An upright plate carries a breaker panel and an inverter side by side. Datum: the middle of its foot on the front face; x right, z up.

- Below: shelf with M6 threads at x = ±340, 20 mm behind the face. Above, at z = 510: a hanger with an M6 thread at x = 0, also 20 mm behind.
- Room: x = -420 to 397.
- Inverter, 12 kg, centre of mass 62 mm forward: M6 screws from the front at (53, 463), (313, 463) and (205, 67). Its earth thread stands out behind at (229, 67) and moves 10 mm upward while it is lifted off.
- Inverter cables pass through at x = 55 to 297, z = 22, up to 11.6 mm thick.
- Two breaker rails, 326 mm long, centred at x = -160, z = 221 and 399: M4 at ±125 mm. Wires pass to the back below each.
- Cover posts: M4 at x = -315 and -5, z = 93 and 454.
- Door wires climb the left edge.
- Inverter, rails and cover posts are fitted from the front alone. 200 a year.

Inverter, rails and cover posts are fitted from the front, so the plate must hold their threads. Turret punching forms eleven tapped collars, three M6 and eight M4, in 2 mm galvanised sheet. The sheet is then folded and powder coated.

The plate is 790 x 510 mm, with 40 mm flanges turned back on all sides. They stiffen it, and the lower and upper ones take the screws to shelf and hanger. The inverter's overturning moment is small: 120 N x 62 mm / 510 mm = 15 N at the top screw.

Below each breaker row a 326 x 56 mm window lets the wires through. A 276 x 24 mm window passes the inverter's cables. All three have 10 mm corners, so that an edging strip can follow them. A 12 x 22 mm slot clears the inverter's earth thread over its whole lift. Pairs of slots in the left flange hold the door wires. Four upright slots, 168 x 7 mm, stand near that edge.

The part in build123d (millimetres):

```python
"""Left mounting plate."""

from functools import cache
from math import radians, tan
from build123d import *

PLATE = 2
EDGING_R = 10
TIE_ROWS = (12, 24)
SHELF_Z = 1500
SHELF = (790, 472, 35)
SHELF_X = 397
MOUNT_H = 510
MOUNT_FLANGE = 40
MOUNT_SCREW_X = (-340, 340)
MOUNT_TIE_Z = (1770, 1910)
LOOM_X, LOOM_Z, MOUNT_BRIDGE = 30, 1888, (28, 6, 5)  # cable-tie bridges, only on the right-hand plate (side = 1), as are the two lines below
LOOM_TIE_X = (90, 220, 350)
LOOM_TIE_Z = (1580, 1710, 1840)
MOUNT_SLOT_X, MOUNT_SLOT_Z, MOUNT_SLOT = (747, 764), (1648, 1905), (168, 7)
SPARE_HOLE_X, SPARE_HOLE_Z = (475, 655), 1563  # only in the right-hand plate (side = 1)
PANEL_X = -557
PANEL_Z = 1763
ROW_Z = (1721, 1899)
DIN_L = 326
DIN_SCREW_X = 125
WIRING_Z, WIRING_SLOT = (1632, 1810), (DIN_L, 56)  # below each row
PANEL_SCREWS = [(x, z) for x in (-155, 155) for z in (-170, 191)]
INVERTER_X = 214
INVERTER_Z = 1523
INVERTER_HOOKS, INVERTER_BOLT, INVERTER_EARTH = [(-130, 440), (130, 440)], (22, 44), (46, 44)  # all reached from the front
KEYHOLE_DROP = 10
ENTRY_X = -7
ENTRY_Z = SHELF_Z + 22
ENTRY_SLOT = (276, 24)
Y = Vector(0, 1, 0)
Z = Vector(0, 0, 1)
CUT = Mode.SUBTRACT
STANDING = (Align.CENTER, Align.CENTER, Align.MIN)


def about(size, middle=0):
    return middle - size / 2, middle + size / 2


def on(point, way):
    """A place at the point, with its z axis along the way."""
    return Location(Plane(Vector(point), z_dir=way))


def block(x, y, z, mode=Mode.ADD):
    """A box from three spans."""
    with Locations((sum(x) / 2, sum(y) / 2, sum(z) / 2)):
        Box(abs(x[1] - x[0]), abs(y[1] - y[0]), abs(z[1] - z[0]), mode=mode)


def bosses(points, way, d, length, mode=Mode.ADD):
    with Locations(*[on(p, way) for p in points]):
        Cylinder(d / 2, length, align=STANDING, mode=mode)


def holes(points, way, d, depth):
    bosses(points, way, d, depth, CUT)


def collars(points, way, d, t):
    """Drawn and tapped collars. The points lie on the face that the screw enters."""
    length = t + min(t, 0.4 * d, 1.5)
    bosses(points, way, d + t, length)
    holes(points, way, d, length)


@cache
def bridge_form(long, wide, high):
    with BuildPart() as form:
        run(outline((-long / 2, 0), (long / 2, 0), (long / 2 - high, high), (high - long / 2, high)), "y", about(wide))
    return form.part


def tie_bridges(points, out, size, t, turn=0):
    """Lanced bridges in an upright sheet, level unless turned. The points lie on the face that they rise from."""
    (long, wide, high), ramps = size, t * tan(radians(45 / 2))
    for sunk, longer, mode in ((0, ramps, Mode.ADD), (t, -ramps, CUT)):
        with Locations(*[upright(Vector(p) - out * sunk, out).location * Rot(0, 0, turn) for p in points]):
            add(bridge_form(long + longer, wide, high), mode=mode)


def run(section, axis, span, mode=Mode.ADD):
    """Extrudes a sketch over a span of "x" (drawn in y, z), "y" (in x, z) or "z" (in x, y)."""
    plane = {"x": Plane.YZ.offset(span[0]), "y": Plane.XZ.offset(-span[1]), "z": Plane.XY.offset(span[0])}[axis]
    extrude(plane * section, amount=span[1] - span[0], dir=plane.z_dir, mode=mode)


def folded(line, t, r=None):
    """The section of a folded sheet. The metal lies to the left of the line."""
    line, r = [Vector(p) for p in line], r or t
    ways = [(b - a).normalized() for a, b in zip(line, line[1:])]
    turns = list(zip([ways[0], *ways], [*ways, ways[-1]]))
    far = [p + Z.cross(a + b) * (t / (1 + a.dot(b))) for p, (a, b) in zip(line, turns)]
    with BuildSketch() as section:
        Polygon(*line, *reversed(far), align=None)
        for p, q, (a, b) in list(zip(line, far, turns))[1:-1]:
            inside, outside = (q, p) if a.cross(b).Z > 0 else (p, q)
            fillet(section.vertices().sort_by_distance(inside)[0], r)
            fillet(section.vertices().sort_by_distance(outside)[0], r + t)
    return section.sketch


def pan_fold(across, along, t, r, walls, ends, lip=0):
    """One half of a pan: its floor, with the walls at -x and +x. Ends: the walls that these meet at -y and +y."""
    half, (first, second) = across / 2, walls
    line = [(-half, first)] * bool(first) + [(-half, 0), (half, 0)] + [(half, second)] * bool(second)
    if lip:
        line = [(lip - half, first), *line, (half - lip, second)]
    span = [out * (along / 2 - (t + r) * bool(end)) for out, end in zip((-1, 1), ends)]
    ears = [out * (along / 2 - (t + 0.2) * bool(end)) for out, end in zip((-1, 1), ends)]
    relief = r + 2 * t
    with BuildPart() as fold:
        run(folded(line, t, r), "y", span)
        for side, high in zip((-1, 1), walls):
            if high:
                block((side * half, side * (half - t)), ears, (relief, high - relief * bool(lip)))
    return fold.part


def pan(plane, length, width, t, walls, r=None, lip=0):
    """A folded pan with closed, relieved corners and its outer face on the plane.

    Walls: their heights at -x, +x, -y and +y, 0 for none. The first two may end in a lip.
    """
    add(plane * pan_fold(length, width, t, r or t, walls[:2], walls[2:], lip))
    add(plane * Rot(0, 0, 90) * pan_fold(width, length, t, r or t, walls[2:], walls[1::-1]))


def upright(point, way):
    """An upright plane that faces along the way, with its y axis up."""
    return Plane(point, x_dir=Z.cross(way), z_dir=way)


def windows(points, width, height, r=0):
    with BuildSketch() as field:
        with Locations(*points):
            RectangleRounded(width, height, r) if r else Rectangle(width, height)
    return field.sketch


def slots(points, length, width, angle=0):
    with BuildSketch() as field:
        with Locations(*points):
            SlotOverall(length, width, rotation=angle)
    return field.sketch


def outline(*points):
    with BuildSketch() as shape:
        Polygon(*points, align=None)
    return shape.sketch


side = -1

across, up = side * (INVERTER_X - SHELF_X), INVERTER_Z - SHELF_Z
with BuildPart() as plate:
    pan(upright((0, 0, MOUNT_H / 2), Y), SHELF[0], MOUNT_H, PLATE, [MOUNT_FLANGE] * 4)
    run(slots([(side * (x - SHELF_X), z - SHELF_Z) for x in MOUNT_SLOT_X for z in MOUNT_SLOT_Z], *MOUNT_SLOT, 90), "y", (0, PLATE), CUT)
    holes([*[(x, MOUNT_FLANGE / 2, 0) for x in MOUNT_SCREW_X], (0, MOUNT_FLANGE / 2, MOUNT_H - PLATE)], Z, 7, PLATE)
    collars([(across + x, 0, up + z) for x, z in (*INVERTER_HOOKS, INVERTER_BOLT)], Y, 6, PLATE)
    run(slots([(across + INVERTER_EARTH[0], up + INVERTER_EARTH[1] + KEYHOLE_DROP / 2)], KEYHOLE_DROP + 12, 12, 90), "y", (0, PLATE), CUT)  # clears the inverter's earth thread
    run(windows([(across + ENTRY_X, ENTRY_Z - SHELF_Z)], *ENTRY_SLOT, EDGING_R), "y", (0, PLATE), CUT)  # inverter cables
    if side < 0:
        collars([(PANEL_X + SHELF_X + s * DIN_SCREW_X, 0, z - SHELF_Z) for s in (-1, 1) for z in ROW_Z], Y, 4, PLATE)
        collars([(PANEL_X + SHELF_X + x, 0, PANEL_Z - SHELF_Z + z) for x, z in PANEL_SCREWS], Y, 4, PLATE)
        run(windows([(PANEL_X + SHELF_X, z - SHELF_Z) for z in WIRING_Z], *WIRING_SLOT, EDGING_R), "y", (0, PLATE), CUT)  # panel wiring
        run(slots([(y, z - SHELF_Z) for y in TIE_ROWS for z in MOUNT_TIE_Z], 24, 4, 90), "x", about(2 * PLATE, -SHELF[0] / 2), CUT)  # for cable ties
    else:
        holes([(x - SHELF_X, 0, SPARE_HOLE_Z - SHELF_Z) for x in SPARE_HOLE_X], Y, 7, PLATE)
        for places, turn in (([(x, LOOM_Z) for x in LOOM_TIE_X], 0), ([(LOOM_X, z) for z in LOOM_TIE_Z], 90)):
            tie_bridges([(x - SHELF_X, PLATE, z - SHELF_Z) for x, z in places], Y, MOUNT_BRIDGE, PLATE, turn)

result = plate.part
```
